Behind the hinged lid of a round floor robot, the top needs a fixed panel that completes the lid's disc and stops the lid when open. x is forward and z up, from the robot's centre on the floor.

- Lid: radius 158, top at z = 81, ends at x = −106.
- Deck below: flat at z = 78. It can have wells down to z = 74 where you want them, and is open to tools from below.
- Sensor turret: a ring of radius 39.3 round x = −105, y = 0.
- Lid hinges: axis at x = −115, z = 75.5. Each has a leg 24 wide at y = ±86, and stubs of 4.2 diameter at |y| = 98 to 101 and 71 to 74, lying in cradles open at the top.

With the lid open, each leg's upper face lies 2.2 from the axis, measured square to the face, and falls forward at 23°. A hand pushing 20 N on the lid's edge 273 from the axis, presses each leg upward with about 430 N at 6.4 from the axis. The panel is in full view. 100,000 a year.

The panel has to match the lid in level and surface, and hold down two highly loaded hinge legs. I mould it in ABS, 2.5 mm thick, with a 0.9 mm radius on the outer edge and a 0.4 mm seam to the lid. An opening of 82 mm clears the turret ring by 1.7 mm.

Over each leg hang two walls 1.5 mm thick and 1.4 mm apart, cut to the leg's 23°. A solid rib of 3.6 mm under the 2.5 mm skin would leave sink marks on the visible face; about 1.5 mm is the most that stays hidden. Only two lands of 4 mm at the ends of each wall touch; the middle is relieved by 0.3 mm. The load so enters beside two screw posts.

The pair is 4.4 mm deep, so the load sits 6.0 mm from the axis and rises to 20 × 273 / (2 × 6.0) = 455 N per leg. That gives 455 / (2 × 4 × 2.8) = 20 MPa on the lands, where draft leaves each wall 1.3 mm thick, and about 230 N per screw. Pull-out is to be tested at that load. The test must also show that the two walls stand the bending between the screws, and the 455 × sin 23° = 178 N that pushes them forward.

Six posts, four beside the walls and two further back, take 2.2 mm screws from below. Their holes end 1.4 mm under the visible face. Four small pads stay 0.2 mm above the hinge stubs, so these cannot lift out of their cradles.

CAD program (FreeCAD, mm):

```python
"""Rear panel."""

import FreeCAD as App
import Part
from FreeCAD import Vector
from math import cos, radians, tan

DRAFT = 1.0
LEAST_DRAFT = 0.55
SMALL_PILOT = 1.75
SMALL_BOSS = 5.0
SIDES = (1, -1)  # left, right
DECK_Z = 78.0
LID_R, LID_Z, LID_UNDER, SEAM_X, SEAM_GAP = 158.0, 81.0, 78.5, -106.0, 0.4
TURRET_X = -105.0
TURRET_HOLE_R = 41.0
HINGE_X, HINGE_Y, HINGE_Z, HINGE_W, LID_SWING = -115.0, 86.0, 75.5, 24.0, 94.5
LEG_W = 4.4
LEG_ANGLE = -117.5
STUB_D = 4.2
STOP_T, STOP_GAP, STOP_LAND = 1.5, 1.4, 4.0  # two thin walls, which leave no sink marks on the visible face
TRAY_Z = 74.0
STOP_SCREWS = [[(SEAM_X - SEAM_GAP - SMALL_BOSS / 2 - 0.2, s * HINGE_Y + k * (HINGE_W / 2 + 5.2)) for k in SIDES] for s in SIDES]
TAIL_SCREWS = [(-134, s * 66) for s in SIDES]
PANEL_SCREWS = [*STOP_SCREWS[0], *STOP_SCREWS[1], *TAIL_SCREWS]


def rise(angle):
    return tan(radians(angle))


def about(centre, size):
    return centre - size / 2, centre + size / 2


def cone(d0, d1, z0, z1, at=(0, 0)):
    way = Vector(0, 0, 1 if z1 > z0 else -1)
    return Part.makeCone(d0 / 2, d1 / 2, abs(z1 - z0), Vector(at[0], at[1], z0), way)


def post(d, z0, z1, at=(0, 0), draft=DRAFT):
    """A drafted post from its root z0 to its tip z1, where it measures d."""
    return cone(d + 2 * abs(z1 - z0) * rise(draft), d, z0, z1, at)


def block(x, y, z):
    return Part.makeBox(x[1] - x[0], y[1] - y[0], z[1] - z[0], Vector(x[0], y[0], z[0]))


def along_y(points, y0, y1):
    """An outline of (x, z), drawn from y0 to y1."""
    outline = Part.makePolygon([Vector(x, y0, z) for x, z in [*points, points[0]]])
    return Part.Face(outline).extrude(Vector(0, y1 - y0, 0))


def pilot(d, mouth, floor, at):
    """The drafted hole for a thread-forming screw, which measures d 3 mm in."""
    return cone(d + 6 * rise(LEAST_DRAFT), d - 2 * (abs(floor - mouth) - 3) * rise(LEAST_DRAFT), mouth, floor, at)


def top_disc():
    """Lid and rear panel as one disc, with a bead under its edge and the turret's opening."""
    foot = DECK_Z + 0.2
    disc = cone(2 * LID_R, 2 * (LID_R - (LID_Z - foot) * rise(DRAFT)), foot, LID_Z)
    rim = [e for e in disc.Edges if e.BoundBox.ZMin > LID_Z - 0.01]
    disc = disc.makeFillet(0.9, rim)
    recess = Part.makeCylinder(LID_R - 2, LID_UNDER - DECK_Z, Vector(0, 0, DECK_Z))
    opening = Part.makeCylinder(TURRET_HOLE_R, LID_Z - DECK_Z, Vector(TURRET_X, 0, DECK_Z))
    lead_in = cone(2 * TURRET_HOLE_R + 0.6, 2 * TURRET_HOLE_R - 0.3, LID_Z, LID_Z - 0.45, (TURRET_X, 0))
    return disc.cut(recess).cut(opening).cut(lead_in)


def lid_stop(screws):
    """The two walls between two screws of the rear panel; sloped lands, next to the screws, take the leg of the open lid's hinge."""
    swung, front = LEG_ANGLE + LID_SWING, SEAM_X - SEAM_GAP - 0.05
    under = lambda x: HINGE_Z + (x - HINGE_X) * rise(swung) + (LEG_W / 2 + 0.02) / cos(radians(swung))
    section = lambda x: [(x - STOP_T, LID_UNDER), (x - STOP_T + 0.1, under(x - STOP_T + 0.1)), (x - 0.1, under(x - 0.1)), (x, LID_UNDER)]
    ends = [y for _, y in screws]
    relief = [(front + 1, 70), (front + 1, under(front + 1) + 0.3), (front - 5, under(front - 5) + 0.3), (front - 5, 70)]
    middle = along_y(relief, *about(sum(ends) / 2, HINGE_W - 2 * STOP_LAND))
    return [along_y(section(x), *ends).cut(middle) for x in (front, front - STOP_T - STOP_GAP)]


def make_rear_panel():
    part = top_disc()
    part = part.cut(block((SEAM_X - SEAM_GAP, 170), (-170, 170), (70, 90)))
    part = part.fuse([post(SMALL_BOSS, LID_UNDER, TRAY_Z, at) for at in PANEL_SCREWS]).removeSplitter()
    part = part.fuse([wall for pair in STOP_SCREWS for wall in lid_stop(pair)]).removeSplitter()
    part = part.cut([pilot(SMALL_PILOT, TRAY_Z, LID_Z - 1.4, at) for at in PANEL_SCREWS])
    part = part.fuse([block(about(HINGE_X, 3.4), about(s * HINGE_Y + k * (HINGE_W / 2 + 2), 2), (HINGE_Z + STUB_D / 2 + 0.2, LID_UNDER)) for s in SIDES for k in SIDES])  # keep the hinge stubs down
    return part.removeSplitter()


result = make_rear_panel()
Part.show(result)
```
